A milled block beside the patient's hip carries the forearm rest. Its underside has an open pocket, which needs a neat, permanent lid.

Datum: the block's lower face; x outward from its inner side, y from its middle.

- Block: 42 mm in x, 54 mm in y; vertical corners 6 mm radius on the inner side, 10 mm on the outer.
- Pocket: x 4 to 38, y ±23, 20 mm deep; corner radii 6 mm inside, 8 mm outside.
- A rotating drum passes below; its highest point is 14 mm under the block's lower face.
- The patient's hand and clothing touch the lid: no sharp lower edges, no visible fastener.
- It carries no load, but must not drop off when knocked.
- White, to match the painted block.
- Yearly need: 120.

The lid combines a rounded outside with a hollow spigot, carries no load, and is needed 120 times a year. That suits PA12 printed from powder and then painted; a mould would not pay.

The outside repeats the block's 42 × 54 mm outline. The underside follows the drum at 4 mm: a hollow of 68 mm radius about the drum's axis, which runs along x at y 0, 78 mm under the block's lower face. With 2 mm rounds along its lower edges, the lid is 10 mm deep in the middle and 14.6 mm at front and rear. At the top, the outline steps in by 1.5 mm over 0.6 mm. This shadow line hides small differences between print and block.

A spigot 10 mm high enters the pocket with 0.25 mm a side for adhesive, so no fastener shows. Spigot and body are hollowed, leaving a 2.25 mm wall round the spigot, 6.5 mm round the body, and a floor that thickens from 5 mm in the middle to 8.2 mm at front and rear.

The hollow is there for the patient's fingers. Under a flat lid 9 mm deep, with 5 mm fillets and a shallow 3 mm cone, the gap to the powered drum would narrow from 16 mm at the front and rear edges to 2 mm under the cone, so the turning drum could draw in a fingertip or a fold of cloth. Behind the rounds of this lid the gap stays 4 mm along the drum's path: too small for a fingertip, and without a narrowing that would wedge cloth.

The model, in FreeCAD:

```python
"""Block cap."""

import FreeCAD as App
import Part
from FreeCAD import Vector

BLOCK_W = 42
BLOCK_D = 54
CAP_T = 16  # before the hollow takes away the whole flat underside
DRUM_R, DRUM_DROP, DRUM_GAP = 64, 78, 4  # the drum below, its axis under the block's lower face, and a gap too small for a finger
BLOCK_WALL, CAP_ROOM = 4, 0.25  # the wall round the cap's spigot, and the glue gap on each side of it
UP = Vector(0, 0, 1)
DOWN = Vector(0, 0, -1)
REAR = Vector(0, 1, 0)
RIGHT = Vector(-1, 0, 0)


def block_plan(inset, z):
    x, y = BLOCK_W - inset, BLOCK_D / 2 - inset
    r, s = 6, 10 - inset / 2
    return Part.Face(Part.Wire([
        Part.makeCircle(r, Vector(inset + r, -y + r, z), UP, 180, 270),
        Part.makeLine(Vector(inset + r, -y, z), Vector(x - s, -y, z)),
        Part.makeCircle(s, Vector(x - s, -y + s, z), UP, 270, 360),
        Part.makeLine(Vector(x, -y + s, z), Vector(x, y - s, z)),
        Part.makeCircle(s, Vector(x - s, y - s, z), UP, 0, 90),
        Part.makeLine(Vector(x - s, y, z), Vector(inset + r, y, z)),
        Part.makeCircle(r, Vector(inset + r, y - r, z), UP, 90, 180),
        Part.makeLine(Vector(inset, y - r, z), Vector(inset, -y + r, z)),
    ]))


part = block_plan(0, -0.6).extrude(DOWN * (CAP_T - 0.6))
# the hollow that follows the drum
part = part.cut(Part.makeCylinder(DRUM_R + DRUM_GAP, BLOCK_W + 2, Vector(BLOCK_W + 1, 0, -DRUM_DROP), RIGHT))
hollow = [f for f in part.Faces if isinstance(f.Surface, Part.Cylinder) and f.Surface.Radius > DRUM_R][0]
part = part.makeFillet(2, hollow.Edges)
part = part.fuse(block_plan(1.5, -0.6).extrude(UP * 0.6))
part = part.cut(Part.makeCylinder(1.5, 1.5, Vector(BLOCK_W / 2, -BLOCK_D / 2, -3), REAR))
part = part.fuse(block_plan(BLOCK_WALL + CAP_ROOM, 0).extrude(UP * 10))
part = part.cut(block_plan(6.5, -5).extrude(UP * 15))

result = part.removeSplitter()
Part.show(result)
```
